Close the front of a tractor-mounted machine against dirt and light. x is from the middle, z above the soil. The wall lies on two beams with M5 threads at x = ±300 and ±900, z = 555 and 815; end plates stand 1,920 apart. Through or on it come:

- hitch lugs, 96 wide, 84 high, at (±435, 555)
- a mast of two 15 mm plates, 96 wide over both, from z = 735 up
- a drive nose, 70 across, at (0, 643)
- the drive shaft's sheet steel guard, welded to the wall's front round the nose, 300 wide, from z = 535 to 733
- coolers, 380 × 154, at (±745, 685), bolted to the beams at ±180, ±102 from their centres
- five fittings with 22 necks, z = 685, x = −490, −435, −370, −310, −230
- a rubber skirt, five M5 at 450 pitch, z = 348

Hands must reach a filler at x = 235 and a filter at 320, both near z = 685, and a regulator at 453, whose top is at z = 655. Forty a year.

The beams carry the heavy things, so the wall is only a screen with many openings. A flat 3 mm sheet of mild steel does it, laser cut in one go; every opening is then placed to the same datum, and no bend is needed.

It is 1,916 wide, 2 clear of each end plate, and runs from z = 330 to 857. The lugs pass through openings of 112 × 92, and the mast through a notch 112 wide and open at the top. That leaves 8 at each side, so the wall goes on from the front after the frame is welded. The drive nose has 2 all round, the coolers 1.5.

An empty notch would let in dirt and light. Its floor is at z = 733 and the upper beam's underside at 765, so a window 32 high would stay open, 66 wide between the mast's plates and 8 wide outside each. A tongue 50 wide therefore rises between the plates, up to z = 790 on the beam's face. It keeps 8 from each plate, so it clears the mast's welds and goes on from the front with the rest. That leaves four slits of 8, one on each flank of the two plates. Self-adhesive closed-cell foam strip, 12 thick, is pressed into them from the front once the wall is screwed on, from the notch's floor up to z = 790. Under each plate's foot 2 stay open, as round the nose.

For service there is one opening, 290 × 140, centred at x = 355. It spans the filler, the filter and most of the regulator's top. A 9 mm hole on each side of it takes a door's screw.

Screw holes for M5 are 6.6, to absorb weld distortion in the frame. The fittings get 22.5.

The model, in build123d:

```python
"""Front wall."""

from math import radians, tan
from build123d import *

CHEEK_X = 960
DECK_Z = 865  # top of the cross beams
SKIN_T = 3
MAIN_BEAM = 100
LOW_BEAM_Z = 555
WALL_SCREWS_X = (-900, -300, 300, 900)
HITCH_X = 435
HITCH_GAP = 66
HITCH_T = 15
BAY_Z = 685  # midway between the two front beams
PTO_Z = 643
PTO_NOSE_D = 70
SHIELD_TOP = 733
DOOR_AT = (355, BAY_Z)
DOOR_W = 290
DOOR_H = 140
DOOR_SCREWS = [(DOOR_AT[0] + side * (DOOR_W / 2 + 14), BAY_Z) for side in (-1, 1)]
SOCKETS = {"Power socket": -230, "Terminal socket": -435, "Light socket": -490}  # x on the front wall
COUPLERS = (-370, -310)
COOLER_X, COOLER = (-745, 745), (380, 154, 170)  # one over each wheel, between the two front beams
COOLER_SCREWS = [(x, z) for x in (-180, 180) for z in (-102, 102)]
WALL_FOOT = 330
SKIRT_SCREWS_X = range(-900, 901, 450)
SKIRT_Z = 348


def outline(*corners):
    """A face through corners (u, v) or (u, v, radius)."""
    points, edges, ends = [Vector(*c[:2]) for c in corners], [], []
    for k, corner in enumerate(corners):
        here = points[k]
        back, ahead = (points[k - 1] - here).normalized(), (points[(k + 1) % len(points)] - here).normalized()
        reach = corner[2] / tan(radians(back.get_angle(ahead) / 2)) if len(corner) > 2 else 0
        ends.append((here + back * reach, here + ahead * reach, -back))
    for k, (start, end, heading) in enumerate(ends):
        if (start - ends[k - 1][1]).length > 1e-6:
            edges.append(Edge.make_line(ends[k - 1][1], start))
        if (end - start).length > 1e-6:
            edges.append(Edge.make_tangent_arc(start, heading, end))
    face = Face(Wire(edges))
    return face if face.normal_at().Z > 0 else -face


def both_sides(*corners):
    """An outline that is symmetric about u = 0, from its right half."""
    return outline(*corners, *[(-c[0], *c[1:]) for c in corners[::-1] if c[0]])


def holes(d, *points):
    with Locations(*points):
        Circle(d / 2, mode=Mode.SUBTRACT)


MAST_NOTCH = HITCH_GAP / 2 + HITCH_T + 8
TONGUE_X, TONGUE_TOP = HITCH_GAP / 2 - 8, DECK_Z - MAIN_BEAM + 25  # between the mast's plates, up to the beam's face; foam fills the slits

with BuildPart() as wall:
    with BuildSketch(Plane.XZ):
        add(both_sides((CHEEK_X - 2, WALL_FOOT, 5), (CHEEK_X - 2, DECK_Z - 8, 5), (MAST_NOTCH, DECK_Z - 8, 5), (MAST_NOTCH, SHIELD_TOP, 5),
                       (TONGUE_X, SHIELD_TOP, 5), (TONGUE_X, TONGUE_TOP, 5)))
        with Locations((-HITCH_X, LOW_BEAM_Z), (HITCH_X, LOW_BEAM_Z)):
            RectangleRounded(2 * MAST_NOTCH, 92, 6, mode=Mode.SUBTRACT)
        with Locations(*[(x, BAY_Z) for x in COOLER_X]):
            RectangleRounded(COOLER[0] + 3, COOLER[1] + 3, 4, mode=Mode.SUBTRACT)
        with Locations(DOOR_AT):
            RectangleRounded(DOOR_W, DOOR_H, 15, mode=Mode.SUBTRACT)
        holes(PTO_NOSE_D + 4, (0, PTO_Z))
        holes(22.5, *[(x, BAY_Z) for x in (*SOCKETS.values(), *COUPLERS)])
        holes(6.6, *[(x, z) for x in WALL_SCREWS_X for z in (LOW_BEAM_Z, DECK_Z - MAIN_BEAM / 2)])
        holes(9, *DOOR_SCREWS)
        holes(6.6, *[(at + x, BAY_Z + z) for at in COOLER_X for x, z in COOLER_SCREWS], *[(x, SKIRT_Z) for x in SKIRT_SCREWS_X])
    extrude(amount=-SKIN_T)

result = wall.part
```
